The clamping handle of a collet indexer works through a yoke that surrounds the spindle's tail and slides a cam sleeve along it. Datum: the upright fulcrum axis, at spindle height.

- Fulcrum: two 6.96 mm pins, from above and below, reaching in from 31.2 to 22.2 mm off the spindle's height.
- Sleeve: on the spindle's axis, which passes 36.5 from the fulcrum, toward the handle. 66 mm across, turning, with a groove 6.2 wide and 59 mm at the floor, centred 3.9 behind the fulcrum when clamped. Two 6 mm pins in the yoke, on a line 37 from the fulcrum, must move it 13.4 mm.
- Hood round the spindle: 114 mm inside, open on the handle's side.
- Handle: M12 × 1.25 stud, 15 long. The hand pulls 200 N about 210 from the fulcrum.
- With the fixture upright, the table lies 24 behind the fulcrum. Clamped, the handle must rise away from it.

Knocks and coolant are normal. 1,000 a year.

A ring with a stem suits the job: it passes round the turning parts and pushes the sleeve on both sides. The ring is 13 mm thick, 76 mm inside and 102 outside, so it clears the sleeve by about 4 mm when tilted, and fits the hood. The knuckles at the fulcrum come closer to the turning sleeve, to about 2.2 mm.

Over a 37 mm arm, 13.4 mm of travel takes 21 degrees of swing. At the sleeve pins the hand's pull bends each half of the ring with about 200 × 173 / 2 = 17 N m, or 80 MPa. Ductile iron carries that and survives knocks that could crack grey iron. Sand casting gives the bent shape at little cost; only holes, thread and faces are machined.

The holes for fulcrum and sleeve pins lie 8 mm in front of the ring's plane, in cast lugs. The knuckles are faced 31 mm off centre, 0.2 from the fulcrum's shoulders.

The 17 mm stem leans 20 degrees forward, so the handle still rises from the table when clamped, and 13 degrees up. It is tapped 17.5 deep.

The model, in CadQuery:

```python
"""Yoke."""

from math import radians, tan
import cadquery as cq

TIGHT = 0.02
YOKE_R = 44.5
YOKE_T = 13
YOKE_LEAD = 8
YOKE_ARM = 37
STEM_CRANK, STEM_RISE = 20, 13  # forward and up: stood upright, the clamped grip stays 25 to 40 above the table
STEM_D, STEM_END, STEM_TAP_DEEP, STEM_DRILL_DEEP = 17, 60, 17.5, 21.5
STEM_ROOT = (-2.5, 7, 34), (2.5, 12, 26), (8.5, 15, 20), (15.5, 17.4, 17.6)  # distance from the ring's centre line, thickness, width
FULCRUM_PIN_D = 7
KNUCKLE_D = 18
KNUCKLE_Z = 25
KNUCKLE_FACE = 31
KNUCKLE_SPOT_D = 12
YOKE_PIN_D = 6
HANDLE_THREAD = 12
STEM = (
    cq.Location((0, -YOKE_R, 0))
    * cq.Location((0, 0, 0), (0, 0, 1), -STEM_CRANK)
    * cq.Location((0, 0, 0), (1, 0, 0), 90 - STEM_RISE)
)


def turned(*corners):
    """A piece turned about z, from (diameter, station) corners, or (diameter, station, radius) where one is rounded."""
    points = [(c[0] / 2, c[1]) for c in corners]
    profile = cq.Sketch().polygon([*points, points[0]])
    for d, station, radius in (c for c in corners if len(c) == 3):
        corner = cq.selectors.NearestToPointSelector((d / 2, station, 0))
        profile = profile.vertices(corner).fillet(radius).reset()
    return cq.Workplane("XZ").placeSketch(profile).revolve(360, (0, 0, 0), (0, 1, 0))


def blind_hole(d, depth, tap, tap_depth):
    """The solid to cut away for a hole that goes down from z = 0 and ends in the drill's point."""
    return turned(
        (0, 0),
        (tap, 0),
        (tap, -tap_depth),
        (d, -tap_depth),
        (d, -depth),
        (0, -depth - d / 2 / tan(radians(70))),
    )


def yoke_blank():
    """Drawn about the ring's centre, its axis along x and its stem toward -y."""
    ring = cq.Sketch().rect(YOKE_T, YOKE_T).vertices().fillet(YOKE_T / 2 - 0.5).reset()
    blank = (
        cq.Workplane("XY")
        .placeSketch(ring.moved(cq.Location((0, YOKE_R, 0))))
        .revolve(360, (0, 0, 0), (1, 0, 0))
    )
    root = cq.Solid.makeLoft(
        [
            cq.Wire.makeEllipse(
                thick / 2, wide / 2, cq.Vector(0, 0, station), cq.Vector(0, 0, 1), cq.Vector(1, 0, 0)
            )
            for station, thick, wide in STEM_ROOT
        ]
    )
    stem = (
        cq.Workplane(cq.Plane(STEM))
        .workplane(offset=STEM_END)
        .circle(STEM_D / 2)
        .extrude(-(STEM_END - STEM_ROOT[-1][0] + 2))
    )
    blank = blank.union(root.moved(STEM)).union(stem)
    knuckle = turned((0, -8), (KNUCKLE_D - 1, -8, 6), (KNUCKLE_D, 0), (KNUCKLE_D - 1, YOKE_LEAD + 8, 3), (0, YOKE_LEAD + 8))
    pin_lug = turned((0, 0), (YOKE_T - 1, 0), (YOKE_T - 1.6, YOKE_LEAD + 6, 3), (0, YOKE_LEAD + 6))
    for y, z, lug in ((YOKE_ARM, KNUCKLE_Z, knuckle), (0, YOKE_R, pin_lug)):
        lug = lug.rotate((0, 0, 0), (0, 1, 0), -90)
        for side in (1, -1):
            blank = blank.union(lug.translate((0, y, side * z)))
    return blank


yoke = yoke_blank()
for y, d in ((0, YOKE_PIN_D - TIGHT), (YOKE_ARM, FULCRUM_PIN_D)):
    yoke = yoke.cut(
        cq.Workplane("XY", origin=(-YOKE_LEAD, y, 0)).circle(d / 2).extrude(2 * YOKE_R, both=True)
    )
for side in (1, -1):
    yoke = yoke.cut(
        cq.Workplane("XY", origin=(-YOKE_LEAD, YOKE_ARM, side * KNUCKLE_FACE))
        .circle(KNUCKLE_SPOT_D / 2)
        .extrude(side * YOKE_R)
    )
handle_hole = blind_hole(HANDLE_THREAD - 1.2, STEM_DRILL_DEEP, HANDLE_THREAD, STEM_TAP_DEEP)
yoke = yoke.cut(handle_hole.val().moved(STEM * cq.Location((0, 0, STEM_END))))

result = yoke
```
